Museum staff lift a 39 kg robot, or hang it from a sling, by a handle on its upper back.

- It stands on the ends of two frame bars. Their faces lie in one plane, 12 mm wide, with middles 42 mm left and right of the centre line.
- Each face is 35 mm tall and has two M4 threads, 5.5 and 16.5 mm above its lower end. The plane looks backward and 22° up.
- A plastic shell between and around the bars stands up to 23 mm proud of that plane. It must carry nothing.
- A shell screw in a 10 mm well sits 30 mm above the lower end of each face.
- A 30 mm webbing sling must pass through, and fingers must fit.
- Load: three times the robot's weight, 1,150 N straight up.
- Yearly need: 900.

The load is a lift on two narrow feet, so the handle is a plain U, milled from 7075-T6. Its legs are 12 mm wide to match the bars and 22 mm tall, which stays clear of the shell's screws above.

It reaches 57 mm from the plane. With a 12 mm crossbar, 45 mm are left inside, of which the shell takes up to 23, so 22 mm remain at the tightest place. The legs stand 72 mm apart, and 16 mm radii stiffen the inner corners. That room suits three fingers better than a whole hand. Under 39 kg, square edges would cut into bare fingers, so the crossbar's four long edges are rounded to 3 mm, and the rounding runs on down the legs. For webbing thicker than 3 mm such an edge still counts as sharp, so a sling needs a sleeve.

The screws decide the strength. The lift acts about 51 mm out and puts 27 N m on each foot, so the upper or lower M4 sees about 1.6 kN; even a class 8.8 screw holds 5 kN. The legs' metal sees only about 35 MPa. The heads sit 27 mm deep in the legs, out of the hand's way, and clamp 30 mm of metal.

The model, in FreeCAD:

```python
"""Handle. Takes a hand or a strap.

The axes lean with the bars' faces, which lie at x = -192 and begin at z = 235: -X points out of them, Z up along them, and y = 0 is the centre line."""

import FreeCAD as App
import Part
from FreeCAD import Vector

HOIST_Y = (36, 48)
HANDLE_FOOT, HANDLE_REACH, HANDLE_Z = -192, 57, (235, 257)  # x of the bars' faces, reach from there, and the legs' lower and upper side
HANDLE_EDGE = 3  # radius of the long edges, for bare fingers
hole, head = 4.5, 7  # clearance hole, ISO 4762 head
grip = 30  # the thickness that the screws clamp

HANDLE_SCREWS = [Vector(HANDLE_FOOT - grip, k * sum(HOIST_Y) / 2, sum(HANDLE_Z) / 2 + z) for k in (1, -1) for z in (-5.5, 5.5)]


def round_corners(box, x, r):
    """Rounds the upright edges of a box at x."""
    edges = [e for e in box.Edges if e.BoundBox.ZLength > 1 and e.BoundBox.XLength < 0.01
             and e.BoundBox.YLength < 0.01 and abs(e.CenterOfMass.x - x) < 0.01]
    return box.makeFillet(r, edges)


(inner, outer), end = HOIST_Y, HANDLE_FOOT - HANDLE_REACH
height = HANDLE_Z[1] - HANDLE_Z[0]

handle = Part.makeBox(HANDLE_REACH, 2 * outer, height, Vector(end, -outer, HANDLE_Z[0]))
handle = round_corners(handle, end, 5)

grasp = end + outer - inner  # x of the crossbar's inner side
opening = Part.makeBox(-grasp, 2 * inner, height, Vector(grasp, -inner, HANDLE_Z[0]))
handle = handle.cut(round_corners(opening, grasp, 16))

# the crossbar's four; the rounding runs on down the legs
crossbar = [e for e in handle.Edges if e.BoundBox.XLength < 0.01 and e.BoundBox.ZLength < 0.01
            and e.CenterOfMass.x < HANDLE_FOOT - 1]
handle = handle.makeFillet(HANDLE_EDGE, crossbar)

for seat in HANDLE_SCREWS:
    through = Part.makeCylinder(hole / 2, HANDLE_REACH + 2, Vector(end - 1, seat.y, seat.z), Vector(1, 0, 0))
    sunk = Part.makeCylinder((head + 0.5) / 2, HANDLE_REACH - grip + 1, seat, Vector(-1, 0, 0))
    handle = handle.cut(through).cut(sunk)

result = handle
Part.show(result)
```
